- One of two upright walls of a small swing's seat. It joins the seat's floor to the hanging bar outside it, and a camera films the rider's feet through it.
- Datum: the bar's centreline (x = 0) and its lower end (z = 0).
- Bar: 9.525 mm wide, flat against the outer face, with M3 screws at z = 20.5 and 39 mm. A metal cleat inside shares these screws and helps to hold the floor.
- Floor: 154 mm long and 4 mm thick, underside at z = 3.5 mm. Three tenons, each 20 mm long, at x = −56, 0 and 56 mm, reach 4 mm beyond its edge.
- Load: half of 45 N, at worst all at one end of the floor, 77 mm from the bar.
- Indoors. Needed: 2 a year.

Filming through the wall settles the material: clear acrylic, 4 mm thick so that the floor's tenons end flush outside. A laser cuts the whole outline, slots and holes in one pass. The plate is then annealed at 80 °C and cooled slowly, or the cement would craze the cut edges.

The plate is as long as the floor, 154 mm, and runs from z = 1 to 55 mm, which surrounds both screws with material. The worst load tries to tip it about the bar: 22.5 N × 77 mm = 1.7 N m. Over the 18.5 mm between the screws that is 94 N on each, or about 8 MPa where the 3 mm screw bears on the 4 mm sheet, low enough for acrylic. The holes are 3.4 mm.

The three slots are 20.2 by 4.2 mm, so the tenons enter with 0.2 mm of play for cement. Only 2.5 mm of acrylic is left beneath them. The cleat supports the floor only at the bar, so towards the ends the load goes through the cement, which runs along the floor's whole edge. Leaving out the tenons, that joint is 93 mm long and 4 mm high, and the worst load shears it by about 0.25 MPa, a small part of what acrylic cement holds. So the thin strips are acceptable. Outer corners are rounded to 2 mm.

CAD program (build123d, mm):

```python
"""Seat side, drawn lying flat: x is the brief's x, y is its height z, and the thickness runs along z."""

from functools import cache
from build123d import *

ACRYLIC = 4
TENON_PLAY = 0.2
CORNER = 2
M3_CLEAR = 3.4
SEAT_L = 154
SEAT_BOTTOM = 1
SEAT_TOP = 55
SEAT_H, SEAT_MID, FLOOR_Z = SEAT_TOP - SEAT_BOTTOM, (SEAT_TOP + SEAT_BOTTOM) / 2, 3.5
SEAT_TENON, SEAT_TENON_PITCH = 20, 56
SEAT_BOLTS = (20.5, 39)


@cache
def make_seat_side():
    with BuildPart() as side:
        with BuildSketch():
            with Locations((0, SEAT_MID)):
                RectangleRounded(SEAT_L, SEAT_H, CORNER)
            with Locations((0, FLOOR_Z + (ACRYLIC + TENON_PLAY) / 2)), GridLocations(SEAT_TENON_PITCH, 0, 3, 1):
                Rectangle(SEAT_TENON + TENON_PLAY, ACRYLIC + TENON_PLAY, mode=Mode.SUBTRACT)
            with Locations(*[(0, z) for z in SEAT_BOLTS]):
                Circle(M3_CLEAR / 2, mode=Mode.SUBTRACT)
        extrude(amount=ACRYLIC)
    return side.part


result = make_seat_side()
```
